Inside a racing servo, this gear wheel passes torque to the steel pinion that it is fixed on. It carries 0.20 N·m at stall, reverses constantly, and feels the knocks from the car's wheels. It runs greased in a closed case.

Heights are from the top face of the gear below; mm.

- Driver: pinion of module 0.4, 11 teeth, 20°, shift +0.4, at 9.0 centres, teeth from 0 to 3.2. Ratio 34:11.
- Its own pinion: 13 teeth, module 0.4, shift +0.3. Where the wheel sits, from 0.6 to 2.7, the teeth are turned down to 5.6 across. The wheel must not slip on it.
- A fixed face lies above at 2.75.
- A 6.8 shaft stands 10.8 from the axis.
- Make 50,000 a year.

At stall the teeth carry 0.20 N·m / 6.8 mm = 29 N. On a 2.1 mm face that is about 100 MPa at the root. A knock of three times stall would take free-cutting brass to its yield, so the wheel is 42CrMo4, turned and hobbed from bar that is already heat-treated. No hardening follows to distort it.

It has 34 teeth with a shift of -0.4, which cancels the driver's shift and keeps the 9.0 mm centres. At 14.1 mm across the tips it clears the neighbouring shaft by 0.36 mm.

The hole is broached to the pinion's own tooth form, 0.03 mm tight over the turned-down tips. Thirteen teeth carry the torque: 79 N over about 14 mm² of flank is under 6 MPa. A plain round press fit would rely on friction alone.

CAD program (CadQuery, mm):

```python
"""Third wheel. Its underside is at z = 0 here, which is height 0.6 in the brief."""

import math
import cadquery as cq

PRESSURE_ANGLE, BACKLASH = 20, 0.02  # each tooth is this much thin


class Gear:
    def __init__(self, module, teeth, shift, width, z, backlash=BACKLASH):
        self.module, self.teeth, self.shift, self.width = module, teeth, shift, width
        self.z = z  # the height of its underside above the servo's base, not used here
        self.backlash = backlash


THIRD_WHEEL = Gear(0.4, 34, -0.4, 2.1, 32.2)
THIRD_PINION = Gear(0.4, 13, 0.3, 6.1, 28.2)
THIRD_STUB_D = 5.6
THIRD_HOLE_D = 4.55
STUB_PRESS = 0.03


def polar(r, degrees):
    return r * math.cos(math.radians(degrees)), r * math.sin(math.radians(degrees))


def tip_d(gear):
    return gear.module * (gear.teeth + 2 + 2 * gear.shift)


def root_d(gear):
    return gear.module * (gear.teeth - 2.5 + 2 * gear.shift)


def half_tooth(gear, r):
    """Half the angle that a tooth takes at radius r, in degrees."""
    a = math.radians(PRESSURE_ANGLE)
    pitch_r = gear.module * gear.teeth / 2
    thick = gear.module * (math.pi / 2 + 2 * gear.shift * math.tan(a)) - gear.backlash
    b = math.acos(min(1, pitch_r * math.cos(a) / r))
    return math.degrees(thick / (2 * pitch_r) + math.tan(a) - a - math.tan(b) + b)


def tooth_ring(flank, teeth):
    """A closed ring of teeth, one on +X, with an arc for each flank, tip and root."""
    low, high, step = flank[0][0], flank[-1][0], 360 / teeth
    tooth = [*((r, -half) for r, half in flank), (high, 0), *reversed(flank), (low, step / 2)]
    points = [polar(r, k * step + a) for k in range(teeth) for r, a in tooth]
    ring = cq.Workplane("XY").moveTo(*points[0])
    for i in range(1, len(points), 2):
        ring = ring.threePointArc(points[i], points[(i + 1) % len(points)])
    return ring.close()


def toothed(gear):
    """A gear's outline, with a tooth on +X."""
    low, high = root_d(gear) / 2, tip_d(gear) / 2
    flank = [(r, half_tooth(gear, r)) for r in (low, (low + high) / 2, high)]
    return tooth_ring(flank, gear.teeth)


def stub_hole(pinion, hole_d, stub_d):
    """The outline of the toothed hole that grips a pinion's stub teeth."""
    low, high = hole_d / 2, (stub_d - STUB_PRESS) / 2
    flank = [(r, half_tooth(pinion, r) - math.degrees(STUB_PRESS / 8 / r)) for r in (low, (low + high) / 2, high)]
    return tooth_ring(flank, pinion.teeth)


hole = stub_hole(THIRD_PINION, THIRD_HOLE_D, THIRD_STUB_D).extrude(THIRD_WHEEL.width)
result = toothed(THIRD_WHEEL).extrude(THIRD_WHEEL.width).cut(hole)
```
